- The wall of a battery pod on an underwater vehicle; the crew should see water or a loose pack without opening it.
- Two metal end caps close it, their shoulders held 226 mm apart by outside rods. Each cap's plug is 71.8 mm across and 24 mm long, with two 3 mm O-rings centred 11 and 18 mm from the shoulder, made for a 72 mm bore.
- Between the plugs a pack carrier 70.2 mm across slides in from one end.
- Outside, a clamp and a support ring made for 80 mm hold the pod.
- Pressure: 0.1 MPa from outside, or 0.1 MPa from inside before a relief valve opens.
- Temperature may rise by 30 K, and the tube stays in water for days.
- Two a year.

Cast acrylic is clear and turns well, so the tube is sawn and bored from 80 mm stock. The outside stays at 80 mm for the clamp. Boring leaves the inside matt, so between the seats it must be polished clear, or the crew will see neither water nor a loose pack.

Each end has a 72 mm sealing seat, 25 mm deep, which covers both O-rings. Its mouth opens by 0.8 mm in radius over 3 mm, about 15 degrees, so the rings slide in uncut. Between the seats the bore is 71 mm right through, leaving the carrier 0.4 mm all round.

The tube is 224 mm long, 2 mm shorter than the space between the shoulders. Warmth adds 0.5 mm and swelling of 0.3 % adds 0.7 mm, so it never jams between the caps.

Strength is no issue. At the seats the wall is 4 mm and the hoop stress 0.1 x 40 / 4 = 1 MPa, inward or outward.

The model, in FreeCAD:

```python
"""Pod tube."""

import FreeCAD as App
import Part
from FreeCAD import Vector

SPIGOT_L = 24
LEAD_L, LEAD_R = 3, 0.8  # 15 degree lead-in of a sealing bore
TUBE_END_PLAY = 2  # warmed by 30 K and swollen by 0.3%, the tube outgrows its rods by about 1
POD_L = 226
POD_D = 80
POD_BORE = 72
POD_WAY = 71  # the cast tube is bored right through, for the cradle


def mouth(bore, z, way):
    """The lead-in of a sealing bore that opens at z toward way; z rising."""
    return [(bore / 2, z - way * LEAD_L), (bore / 2 + LEAD_R, z)][::way]


def tube_profile(d, wall, seat, length):
    """A cast acrylic tube, bored to a sealing seat at each end."""
    inner, far = d / 2 - wall, length - TUBE_END_PLAY
    chamfer = 0.5
    step = [(seat / 2, SPIGOT_L + 1), (inner, SPIGOT_L + 3)]
    outside = [
        (d / 2 - chamfer, 0),
        (d / 2, chamfer),
        (d / 2, far - chamfer),
        (d / 2 - chamfer, far),
    ]
    inside = [*mouth(seat, 0, -1), *step, *[(r, far - z) for r, z in step[::-1]], *mouth(seat, far, 1)]
    return outside + inside[::-1]


POD_TUBE = tube_profile(POD_D, (POD_D - POD_WAY) / 2, POD_BORE, POD_L)

points = [Vector(r, 0, z) for r, z in POD_TUBE]
section = Part.Face(Part.makePolygon(points + points[:1]))

result = section.revolve(Vector(0, 0, 0), Vector(0, 0, 1), 360)
Part.show(result)
```
